Design the left leg strut of a dancing toy robot, 100,000 a year.

- Datum: the crank pin's axis, along y; x outward, z up. Lengthwise room on pin and post is y = 2.6 to 7.0.
- Crank pin: 4.95 mm diameter, 4 mm throw, about 65 rpm.
- Guide post: 4.9 mm diameter, fixed 23 mm above the crank's own axis. It therefore lies 19 to 27 mm above the pin. Washers of 7.5 mm close pin and post at y = 7.0.
- Ankle: a free hinge at x = 34.5, z = -38. The boot has two 4.15 mm half-round seats, centred on y = 4.8, with 9.4 mm between their outer ends. The strut enters the boot through a slot from y = 2.5 to 7.1, and the trunnions through a notch in it, 4.6 mm wide and 9.4 mm long in y.
- Trunk: the strut leaves it through a slot from y = 2.4 to 7.2, and must pass outward from under the crank to the ankle.
- Loads: 25 N at the boot's toe, 48.6 mm in front of the strut; 110 N upward at the ankle.
- Indoors, with grease at the pins.

The slots in trunk and boot limit thickness, so the strut is a flat 4 mm plate with 0.4 mm free on each side in the trunk and 0.3 mm in the boot. The toe load bends it across that thin direction with 25 x 48.6 = 1,215 N mm. The weakest place is beside the crank hole, where 5.85 of 11 mm remain: 1,215 / (5.85 x 4² / 6) = 78 MPa. ABS would break, so it is injection moulded in PA6-GF30.

With the leg swung out by 10 degrees, the 110 N ankle load acts 40.5 mm from the pin. It bends the strut in its own plane, to 110 x 40.5 / 72 = 62 MPa at the same hole. The guide slot has it harder. The post, 22.6 mm from the pin, pushes on one of its 2.9 mm sides with 110 x 40.5 / 22.6 = 197 N. The two sides are joined at the top and sway together, so over a free length of about 11.6 mm the loaded one sees 197 x 11.6 / 4 = 571 N mm, or 571 / (4 x 2.9² / 6) = 102 MPa. Moist PA6-GF30 breaks at about 115 MPa in tension, so the slot's side holds with little to spare.

The eye is 5.15 mm. The guide slot is 5.2 mm wide and 13.9 long, which leaves 0.5 mm beyond the post at each end of its stroke. Below the eye the strut runs to a knee at (20.5, -16) and then to the ankle, 10 mm wide.

Two trunnions of 3.92 mm, 8.8 mm over their ends, are moulded on, so the ankle needs no separate pin. The mould parts at the flat back face.

CAD program (FreeCAD, mm):

```python
"""Left leg."""

import math

import FreeCAD as App
import Part
from FreeCAD import Vector

SLIGHT = 0.7
LEAD_IN = 0.4
THROW = 4
LEG_GUIDE = 23
PIN_HOLE = 5.3
LEG_Y, LEG_W = (2.8, 6.8), 11
KNEE, ANKLE = (20.5, -16), (34.5, -38)
ANKLE_PIN = 4
ANKLE_PIN_L = 8.8


def slope(degrees):
    return math.tan(math.radians(degrees))


def polar(centre, y, radius, degrees):
    """The point at an angle around (x, z)."""
    angle = math.radians(degrees)
    return Vector(centre[0] + radius * math.cos(angle), y, centre[1] + radius * math.sin(angle))


def arc(centre, y, radius, start, end):
    """Three points of an arc around (x, z)."""
    return [polar(centre, y, radius, angle) for angle in (start, (start + end) / 2, end)]


def outline(pieces):
    """A closed wire of arcs and sharp corners with straight lines between them."""
    edges = []
    for piece, following in zip(pieces, pieces[1:] + pieces[:1]):
        if len(piece) == 3:
            edges.append(Part.Arc(*piece).toShape())
        edges.append(Part.LineSegment(piece[-1], following[0]).toShape())
    return Part.Wire(edges)


def oblong(y, width, height, radius, z=0):
    """A rectangle with round corners, centred on x = 0."""
    dx, dz = width / 2 - radius, height / 2 - radius
    return outline([
        arc((dx, z + dz), y, radius, 0, 90),
        arc((-dx, z + dz), y, radius, 90, 180),
        arc((-dx, z - dz), y, radius, 180, 270),
        arc((dx, z - dz), y, radius, 270, 360),
    ])


def post(at, start, end, d, draft=SLIGHT):
    """A rod along y at (x, z), of diameter d at start, that widens by the draft toward end."""
    length = abs(end - start)
    way = Vector(0, math.copysign(1, end - start), 0)
    return Part.makeCone(d / 2, d / 2 + length * slope(draft), length, Vector(at[0], start, at[1]), way)


def nosed(at, tip, foot, d, draft=SLIGHT, lead=LEAD_IN):
    """A post with a chamfer at its tip."""
    neck_y = tip + math.copysign(lead, foot - tip)
    return post(at, neck_y, foot, d, draft).fuse(post(at, tip, neck_y, d - 2 * lead, 45))


def funnel(at, y, depth, d):
    """The lead-in of a hole along y that begins at y and goes on toward y + depth."""
    return post(at, y + depth, y - math.copysign(0.1, depth), d - 0.04, 45)


def leg_outline(y, grow):
    """The strut from the guide slot's top over crank eye and knee to the ankle."""
    crank, top = (0, 0), (0, LEG_GUIDE + THROW + 0.3)
    upper, lower = LEG_W / 2 + grow, (LEG_W - 1) / 2 + grow
    thigh = math.degrees(math.atan2(KNEE[1], KNEE[0]))
    shin = math.degrees(math.atan2(ANKLE[1] - KNEE[1], ANKLE[0] - KNEE[0]))
    # the narrower shin's sides run into the round end of the thigh
    meet = math.degrees(math.acos(lower / upper))
    inner = (thigh + 90) / 2
    return outline([
        arc(top, y, upper, 0, 180),
        arc(crank, y, upper, 180, 270 + thigh),
        arc(KNEE, y, upper, thigh - 90, shin - 90 + meet),
        arc(ANKLE, y, lower, shin - 90, shin + 90),
        arc(KNEE, y, upper, shin + 90 - meet, thigh + 90),
        [polar(crank, y, upper / math.cos(math.radians(inner)), inner)],
    ])


def make_left_leg():
    (front, back), middle = LEG_Y, sum(LEG_Y) / 2
    leg = Part.makeLoft([leg_outline(y, grow) for y, grow in ((front, -0.5), (front + 0.6, -0.05), (back, 0))], True, True)
    leg = leg.fuse([nosed(ANKLE, middle + way * ANKLE_PIN_L / 2, middle, ANKLE_PIN - 0.08) for way in (1, -1)])
    width, height = PIN_HOLE - 0.1, PIN_HOLE + 2 * THROW + 0.6
    widening = 2 * (back - front) * slope(SLIGHT)
    slot = Part.makeLoft([
        oblong(back, width, height, 2.3, LEG_GUIDE),
        oblong(front, width + widening, height + widening, 2.3, LEG_GUIDE),
    ], True, True)
    return leg.cut([slot, post((0, 0), back, front, PIN_HOLE - 0.15), funnel((0, 0), front, 0.3, PIN_HOLE)])


result = make_left_leg()
Part.show(result)
```
